The main shaft of a noodle-cutting robot, 20 mm thick, turns at 200 rpm in two flange bearings on a welded frame. This part carries the bearing next to the belt pulley, which loads it with about 750 N. All sizes are from the shaft's axis. Two upright tubes, each 25.4 mm deep, have their centres 45 mm in front and 73 mm behind, and end 27 mm above; a neck plate is welded on at 50 mm above. The bearing's flange is 8 mm thick, with holes 35.5 mm above and below, and is held by fitted screws with a 10 x 12 mm shoulder and an M8 thread. An M8 sensor sits 42 mm behind the axis. Overhead is a thin shell of 59 mm inside radius, centred 15 mm above the axis, 4 mm in front for its front curve and 32 mm behind for its rear one. The shaft must line up with a second bearing on the frame's far side. Yearly need: 300.

Alignment is the hard part, and welding would spoil any hole finished before it. So I laser-cut a flat plate of mild steel without its two screw holes, weld it across both tubes, and then drill and ream those 10 mm holes in line with the far side's. The bearing's own cored holes are reamed through them, so that the shoulders fit in both.

The thickness follows from the screws. An 8 mm flange on 4.76 mm of plate makes 12.76 mm, so the 12 mm shoulder ends 0.76 mm inside the plate and the nut clamps the flange instead of the shoulder.

The plate is 126 mm wide, 4 mm past each tube's centre, and 103 mm high, from 53 mm below the axis up to the neck plate. Square top corners would come within about 2 mm of the shell; cut back by 28 x 26 mm they keep 13 mm. The shaft passes through a 30 mm hole, the sensor through one of 8.4 mm. Paint follows in the welded frame, with the reamed holes plugged, since a coat inside them would keep the shoulders out.

The part in CadQuery (millimetres):

```python
"""Inner bearing plate, as finished in the frame but lying flat: the shaft's axis is at the origin, x points to the rear and y up.
The laser leaves out the two 10 mm screw holes."""

import cadquery as cq

PLATE_T = 4.76
UNIT_BOLT = (10, 12, 8)
TORSO_Y = 134
POST_YS = (TORSO_Y - 59, TORSO_Y + 59)
BEARING_PLATE_ZS = (1055, 1158)
SHOULDER_Y, SHOULDER_Z = 120, 1108
UNIT_HOLES = 71
SENSOR_R = 42

UNIT_SCREWS = [(0, side * UNIT_HOLES / 2) for side in (-1, 1)]


def bearing_plate():
    """The plate about the main shaft."""
    y0, y1 = (y - SHOULDER_Y for y in POST_YS)
    z0, z1 = (z - SHOULDER_Z for z in BEARING_PLATE_ZS)
    return (
        cq.Workplane("XY")
        .polyline([(y0 - 4, z0), (y1 + 4, z0), (y1 + 4, z1 - 26), (y1 - 24, z1), (y0 + 24, z1), (y0 - 4, z1 - 26)])
        .close()
        .extrude(PLATE_T)
        .edges("|Z")
        .edges("<Y")
        .fillet(3)
        .faces(">Z")
        .workplane(origin=(0, 0, 0))
        .pushPoints([(0, 0)])
        .hole(30)
        .pushPoints(UNIT_SCREWS)
        .hole(UNIT_BOLT[0])
    )


plate = bearing_plate().faces(">Z").workplane(origin=(0, 0, 0)).pushPoints([(SENSOR_R, 0)]).hole(8.4)

result = plate
```
